- Connects a drone's leg to its landing skid.
- Datum: the skid's axis. The skid is a tube of 10 mm, running straight through and fixed for good.
- The leg is an open tube of 16 mm that meets the skid's axis at a right angle. Its end lies 7.5 mm from that axis. The leg must come out for replacement.
- The leg leans outward by 20°, so the inboard edge of its end is lowest.
- Soft sleeves of 19 mm diameter lie on the skid, at least 22.5 mm either side of the leg's axis. They alone should touch the ground.
- The leg floods under water and must drain here.
- Landing load: 62 N upward, spread along the skid.
- Fresh water and grit; 10 a year.

The part joins two crossed tubes, one removable and one permanent, and has to drain. Sintered nylon makes that shape without a tool.

The skid is bonded in a 10.15 mm bore, which leaves room for glue. Its barrel is 44 mm long, to fit between the sleeves, and 14.5 mm across, so it stays 9.5 − 7.25 = 2.25 mm off flat ground until the sleeves compress.

The leg enters its socket by 22.5 mm. The landing load bends the joint at the socket's mouth with 62 × sin 20° × 30 mm = 0.64 N m. A 2.25 mm wall surrounds the tube. A 1.2 mm slit on both sides lets two M3 screws, 13.4 mm either side of the axis, clamp it without glue.

A 3 mm hole runs out inboard at the socket's floor. It cuts slightly below the tube's end, at the lowest point, so water leaves past the tube. It stays clear of the skid's bore.

CAD program (build123d, mm):

```python
"""T-joint. The skid is bonded in along x; two screws close the slit on the leg, along z."""

from build123d import *

TUBE_D = 16
LEG_START = 7
LEG_L = 150
LEG_REACH = 164.5
SOCKET_D = 20.5
CLAMP_T, CLAMP_SLIT, CLAMP_REACH, CLAMP_SCREW, CLAMP_H = 7.4, 1.2, 17, 13.4, 9
LEG_VENT_D, LEG_VENT_R, LEG_VENT_SINK = 3, 4.5, 1  # inboard, in the socket's floor: the leg floods and drains past its tube's end
TEE_H, TEE_L, TEE_D = 30, 44, 14.5
SKID_D = 10
SKID_GLUE = 0.15
UP = (Align.CENTER, Align.CENTER, Align.MIN)


def mouth(part, d, z):
    """The edge of a bore or spigot, by its diameter and height."""
    return part.edges().filter_by(GeomType.CIRCLE).filter_by(lambda edge: abs(edge.radius - d / 2) < 0.001 and abs(edge.arc_center.Z - z) < 0.001)


TEE_CLAMP_Z, TEE_FLOOR_Z = TEE_H - CLAMP_H / 2, LEG_REACH - LEG_START - LEG_L

with BuildPart() as tee:
    Cylinder(SOCKET_D / 2, TEE_H, align=UP)
    chamfer(tee.edges().group_by(Axis.Z)[0], (SOCKET_D - TEE_D) / 2 + 0.2)
    with Locations(Plane.YZ):
        Cylinder(TEE_D / 2, TEE_L)
    with BuildSketch(Plane.XZ):
        with Locations((0, TEE_CLAMP_Z)):
            RectangleRounded(2 * CLAMP_REACH, CLAMP_H - 0.4, 2.5)
    extrude(amount=CLAMP_T / 2, both=True)
    with Locations((0, 0, TEE_FLOOR_Z)):
        Cylinder(TUBE_D / 2, TEE_H, align=UP, mode=Mode.SUBTRACT)
    with Locations(Pos(0, -LEG_VENT_R, TEE_FLOOR_Z - LEG_VENT_SINK) * Rot(90, 0, 0)):  # drain
        Cylinder(LEG_VENT_D / 2, SOCKET_D / 2, align=UP, mode=Mode.SUBTRACT)
    with Locations(Plane.YZ):
        Hole((SKID_D + SKID_GLUE) / 2)
    chamfer(mouth(tee, TUBE_D, TEE_H) + mouth(tee, SKID_D + SKID_GLUE, 0).filter_by(lambda edge: abs(edge.arc_center.X) == TEE_L / 2), 0.5)
    with Locations((0, 0, TEE_D / 2 + 1)):
        Box(TEE_L, CLAMP_SLIT, TEE_H, align=UP, mode=Mode.SUBTRACT)
    with Locations(Plane.XZ):
        with Locations((-CLAMP_SCREW, TEE_CLAMP_Z), (CLAMP_SCREW, TEE_CLAMP_Z)):
            Hole(1.7, CLAMP_T)

result = tee.part
```
